Yearly need: 100,000 of the first compound gear in a servo's train. It runs greased on a fixed 1.5 mm steel pin at up to 3,000 rpm. Heights are from the 3.6 mm wide pad that it rests on.

A brass motor pinion drives it: 10 teeth, module 0.3, 20°, tip diameter 3.84 mm, from −0.05 to 1.95 mm, on an axis 9.45 mm from the pin. It must turn 5.3 times slower than that pinion. On the same side, 9.5 mm from the pin, it drives a 45-tooth wheel, module 0.35, 20°, tip diameter 16.2 mm, from 1.3 to 2.8 mm, at another 5:1 down.

The next gear on the pin starts at 3.05 mm. The case leaves 16.5 mm across, and its deck lies at −0.2 mm. At stall the teeth carry 3 N from the motor and 12 N to the next wheel.

This is the fastest gear on a pin, and lightly loaded, so low friction comes first. Acetal runs well on greased steel and against brass. It is moulded in one piece: a 53-tooth wheel, 1 mm thick, under a 9-tooth pinion.

The wheel has to end below the next one, which passes over it, and 0.25 mm is left between them with the gear midway in its 0.1 mm of end play. The pinion then rises to 2.95 mm above the gear's own underside and covers the whole face of its mate. Its teeth are shifted outward by 0.45 module to thicken their roots. They see an estimated 59 MPa at stall, against about 65 MPa for acetal, so a stall has to be short.

The bore is 1.54 mm, which gives 0.04 mm of play on the pin. Three gates feed the underside evenly, each in a pocket 0.3 mm deep, so their marks can't rub on the deck.

The part in CadQuery (millimetres):

```python
"""First gear."""

from math import acos, cos, pi, radians, sin, tan
import cadquery as cq


class Stage:
    def __init__(self, module, pinion, wheel, centres, angle, shift, backlash, pinion_tip, wheel_tip):
        self.module = module
        self.pinion = pinion
        self.wheel = wheel
        self.centres = centres
        self.angle = angle
        self.shift = shift
        self.backlash = backlash
        self.pinion_tip = pinion_tip
        self.wheel_tip = wheel_tip


STAGE_1 = Stage(0.3, 10, 53, 9.45, 20.0, 0.4, 0.06, 3.84, 16.25)
STAGE_2 = Stage(0.35, 9, 45, 9.5, 20.0, 0.45, 0.06, 4.15, 16.2)
TIP_CLEARANCE = 0.25  # modules
FACE_1 = 1.0
FACE_2 = 1.5
WHEEL_GAP = 0.25
END_PLAY = 0.05
BOARD_Z = 2.5
BOARD_T = 0.8
MOTOR_L = 18.0
DECK_T = 1.0
BOARD_TOP = BOARD_Z + BOARD_T
DECK_Z = BOARD_TOP + MOTOR_L
DECK_TOP = DECK_Z + DECK_T
GEAR_1_Z = DECK_TOP + WHEEL_GAP
GEAR_2_Z = GEAR_1_Z + FACE_1 + WHEEL_GAP
OUT_Z = GEAR_2_Z + FACE_2 + WHEEL_GAP  # underside of the next gear on the pin
PIN_D = 1.5
PIN_CHAMFER = 0.15
GEAR_PLAY = 0.04
GATES = 3
GATE_1_R = 3.5
GATE_POCKET_D = 2.0
GATE_FLOOR_D = 1.4
GATE_1_DEPTH = 0.3


def gear_plan(z, stage, wheel, facing):
    """Involute teeth joined by one full radius at the root. A pinion points a tooth, and a wheel a gap, toward the angle facing."""
    def involute(angle):
        return tan(angle) - angle

    def polar(r, angle):
        return r * cos(angle), r * sin(angle)

    all_teeth, cutting = stage.pinion + stage.wheel, radians(stage.angle)
    working = acos(stage.module * all_teeth / 2 * cos(cutting) / stage.centres)
    teeth, tip_d, mate_d = (stage.wheel, stage.wheel_tip, stage.pinion_tip) if wheel else (stage.pinion, stage.pinion_tip, stage.wheel_tip)
    step, base_r, tip_r = 2 * pi / teeth, stage.module * teeth / 2 * cos(cutting), tip_d / 2
    root_r = stage.centres - mate_d / 2 - TIP_CLEARANCE * stage.module
    on_pitch = (pi / 2 + 2 * stage.shift * tan(cutting)) / stage.pinion + involute(cutting) - involute(working)
    if wheel:
        on_pitch = (pi - stage.pinion * on_pitch - stage.backlash * all_teeth / (2 * stage.centres)) / stage.wheel

    def roll(r):
        return acos(min(base_r / r, 1))

    def half_angle(r):
        return on_pitch + involute(working) - involute(roll(r))

    def root_bottom(r):
        """How deep the radius reaches that is tangent to both flanks at r."""
        half_gap = step / 2 - half_angle(r)
        return r * cos(half_gap) - r * sin(half_gap) * tan(pi / 4 - (half_gap + roll(r)) / 2)

    form_r = min((root_r + stage.module * k / 500 for k in range(500)), key=lambda r: abs(root_bottom(r) - root_r))
    radii = [form_r + (tip_r - form_r) * (k / 4) ** 1.5 for k in range(5)]
    first = radians(facing) + step * wheel / 2
    plan = cq.Workplane("XY", origin=(0, 0, z)).moveTo(*polar(form_r, first - half_angle(form_r)))
    for k in range(teeth):
        middle = first + step * k
        rising = [polar(r, middle - half_angle(r)) for r in radii]
        falling = [polar(r, middle + half_angle(r)) for r in reversed(radii)]
        plan = (
            plan.spline(rising[1:], includeCurrent=True)
            .threePointArc(polar(tip_r, middle), falling[0])
            .spline(falling[1:], includeCurrent=True)
            .threePointArc(polar(root_r, middle + step / 2), polar(form_r, middle + step - half_angle(form_r)))
        )
    return plan.close()


def running_bore(foot, top):
    """A gear's bore, with a lead-in for its pin."""
    r = (PIN_D + GEAR_PLAY) / 2
    return (
        cq.Workplane("XZ")
        .polyline([(0, foot), (r + PIN_CHAMFER, foot), (r, foot + PIN_CHAMFER), (r, top), (0, top)])
        .close()
        .revolve(360, (0, 0, 0), (0, 1, 0))
    )


def gate_pockets(radius, depth):
    """Hollows in a gear's underside that keep the gate marks clear of its neighbour."""
    pocket = cq.Solid.makeCone(GATE_POCKET_D / 2, GATE_FLOOR_D / 2, depth)
    return cq.Workplane("XY").polarArray(radius, 90, 360, GATES).eachpoint(lambda loc: pocket.moved(loc))


wheel = gear_plan(0, STAGE_1, True, -90).extrude(FACE_1)
pinion = gear_plan(FACE_1, STAGE_2, False, -90).extrude(OUT_Z - END_PLAY - GEAR_1_Z - FACE_1)

result = (
    wheel.union(pinion)
    .cut(gate_pockets(GATE_1_R, GATE_1_DEPTH))
    .cut(running_bore(0, OUT_Z - GEAR_1_Z))
)
```
